- Sits between a robot's forearm and wrist housing, and carries the wrist drive. Bending up to about 150 N m and twist up to 140 N m pass through the joint.
- Datum: u from the section's inner edge, v from its middle line. The section is 86 deep and 100 to 102 wide.
- Joint bolts M5 at (6, ±43) and (76, ±40); 4 mm dowels at (4.5, −8) and (4.5, 12); two M5 from the wrist side at (6, −29) and (6, 25).
- Motor, forearm side, at (40.1, 10.4): 40 mm pilot 3 high, M5 on a 70 mm circle at 45°. Its 20.8 mm pinion passes through to a wheel at (61, 16).
- Shaft at (45.3, −26.8) in a 10 × 19 × 5 ball bearing.
- Two pillars, each held by an M5 button-head screw (head 2.75 mm high) from the wrist side, with 8 mm spigots at (66.3, −30.3) and (16.8, −30.3).
- 1,500 a year.

What matters here is position: the motor and its wheel run at 21.6 mm centres, and the dowels carry that distance across the joint. So the pilot seat, bearing seat, dowel holes and spigot holes are all milled from the forearm side in one set-up. Only the counterbores for the pillar screws need the plate turned over.

I use 6061-T6 plate, 10 mm thick. The M5 motor threads then have two diameters of length, and the bearing gets a 6 mm seat with a 4 mm shoulder behind it. The outline follows the section, so the joint is flush all round and can be painted over.

A 24 mm hole lets the pinion through. The pillar screws' heads are sunk 3 mm, so nothing stands out toward the gears.

Bending is mild for the joint: 150 N m across bolts 70 mm apart is 150 / 0.07 / 2 = 1,070 N per bolt, well under the preload of an M5. Twist asks for more: 140 N m on four bolts 54 mm from their middle is 140 / 0.054 / 4 = 650 N each, which friction has to hold. At a friction of 0.15 that takes 4.3 kN of preload. An M5 tightened to 6 N m gives about 6 kN, so all four bolts need that torque.

The part in CadQuery (millimetres):

```python
"""Wrist motor plate.

The origin is the robot's wrist centre. The forearm side is x = -140 and the wrist side x = -130;
the brief's u and v are y = -26 - u and z = v.
"""

from math import cos, radians, sin, tan
import cadquery as cq

DRAFT = 1  # degrees, on the sides of the cast forearm, which the plate's outline follows
LEAD_IN = 0.5  # chamfer at the mouth of a seat
PRESS = 0.02  # interference of a pressed ring; half of it on a small journal
DRILL_POINT = 140
CLEARANCE = {3: 3.4, 4: 4.5, 5: 5.5, 6: 6.6, 8: 9, 10: 11, 12: 13.5, 16: 18}  # ISO 273
MIDDLE = (0, 0)


def polar(radius, angle, centre=MIDDLE):
    return centre[0] + radius * cos(radians(angle)), centre[1] + radius * sin(radians(angle))


def bolt_circle(d, count, start=0, centre=MIDDLE):
    return [polar(d / 2, start + 360 * k / count, centre) for k in range(count)]


SERVO_PILOT = 40
SERVO_BOLT_CIRCLE = 70
SERVO_SCREW = 5
SHAFT_BEARING_OUTSIDE, SHAFT_BEARING_WIDTH = 19, 5  # BEARING 6800

FOREARM_END = -140
FOREARM_HALF = 50
FOREARM_OUT = -112
FOREARM_IN = -26
FOREARM_PARTING = -55
WRIST_MODULE, WRIST_PINION_TEETH, WRIST_WHEEL_TEETH = 0.8, 24, 30
WRIST_CENTRES = WRIST_MODULE * (WRIST_PINION_TEETH + WRIST_WHEEL_TEETH) / 2
J5_MESH, J6_MESH, J6_MOTOR_MESH = -15, -30, 80  # the way from each wheel to its pinion
J5_HYPOID_AT, J6_HYPOID_AT = (-87, 16), (-90, -16)
J5_MOTOR_AT = polar(WRIST_CENTRES, J5_MESH, J5_HYPOID_AT)
SHAFT_AT = polar(WRIST_CENTRES, J6_MESH, J6_HYPOID_AT)
J6_MOTOR_AT = polar(WRIST_CENTRES, J6_MOTOR_MESH, SHAFT_AT)
WRIST_BACK = -130
PILLARS = bolt_circle(SERVO_BOLT_CIRCLE, 4, 45, J6_MOTOR_AT)[2:]
PILLAR_SPIGOT, PILLAR_SCREW_SEAT = (8, 3), WRIST_BACK - 3  # two pillars carry the J6 gear case on the motor plate
WRIST_BOLTS, WRIST_PLATE_SCREWS = [(-32, -43), (-32, 43)], [(-32, -29), (-32, 25)]
WRIST_INNER_BOLTS = [(-102, -40), (-102, 40)]
SHAFT_SEAT = SHAFT_BEARING_WIDTH + 1
WRIST_DOWELS = [(-30.5, -8), (-30.5, 12)]


def forearm_half(y):
    return FOREARM_HALF + 1 - abs(y - FOREARM_PARTING) * tan(radians(DRAFT))


def reamed(depth, d):
    """The tool for a reamed blind hole, from x = 0 towards +x, with its pilot drill's point."""
    r, pilot = d / 2, (d - 0.2) / 2
    drill_depth = depth + 1
    return (
        cq.Workplane("XY")
        .polyline([
            (0, 0), (0, r), (depth, r), (depth, pilot), (drill_depth, pilot),
            (drill_depth + pilot / tan(radians(DRILL_POINT / 2)), 0),
        ])
        .close()
        .revolve(360, (0, 0, 0), (1, 0, 0))
    )


forearm_side = cq.Workplane("YZ", origin=(FOREARM_END, 0, 0))
wrist_side = cq.Workplane("YZ", origin=(WRIST_BACK, 0, 0))

half_section = [(y, forearm_half(y)) for y in (FOREARM_IN, FOREARM_PARTING, FOREARM_OUT)]
part = (
    forearm_side
    .polyline(half_section + [(y, -z) for y, z in reversed(half_section)])
    .close()
    .extrude(WRIST_BACK - FOREARM_END)
    .edges("|X and >Y").fillet(2)
    .edges("|X and <Y").fillet(7)
)

# J5 motor pilot and drive shaft bearing: H7 bores with a lead-in
part = (
    part.copyWorkplane(forearm_side)
    .moveTo(*J5_MOTOR_AT).circle(SERVO_PILOT / 2).cutBlind(4)
    .copyWorkplane(forearm_side)
    .moveTo(*SHAFT_AT).circle((SHAFT_BEARING_OUTSIDE - PRESS / 2) / 2).cutBlind(SHAFT_SEAT)
    .faces("<X").edges("%CIRCLE").filter(lambda e: e.IsClosed())
    .chamfer(LEAD_IN)
)

# J5 pinion and drive shaft
part = part.copyWorkplane(wrist_side).pushPoints([J5_MOTOR_AT]).hole(24)
part = part.copyWorkplane(wrist_side).pushPoints([SHAFT_AT]).hole(16)

# J5 motor screws and plate screws
screws = bolt_circle(SERVO_BOLT_CIRCLE, 4, 45, J5_MOTOR_AT) + WRIST_PLATE_SCREWS
part = part.copyWorkplane(wrist_side).pushPoints(screws).hole(SERVO_SCREW)

# wrist bolts
part = part.copyWorkplane(wrist_side).pushPoints(WRIST_BOLTS + WRIST_INNER_BOLTS).hole(CLEARANCE[5])

# dowels
part = part.copyWorkplane(wrist_side).pushPoints(WRIST_DOWELS).hole(4)

# pillars
spigot_d, spigot_depth = PILLAR_SPIGOT
for y, z in PILLARS:
    part = part.cut(reamed(spigot_depth, spigot_d).translate((FOREARM_END, y, z)))

# pillar screws and their heads
part = (
    part.copyWorkplane(wrist_side)
    .pushPoints(PILLARS)
    .cboreHole(CLEARANCE[5], 10, WRIST_BACK - PILLAR_SCREW_SEAT)
)

result = part
```
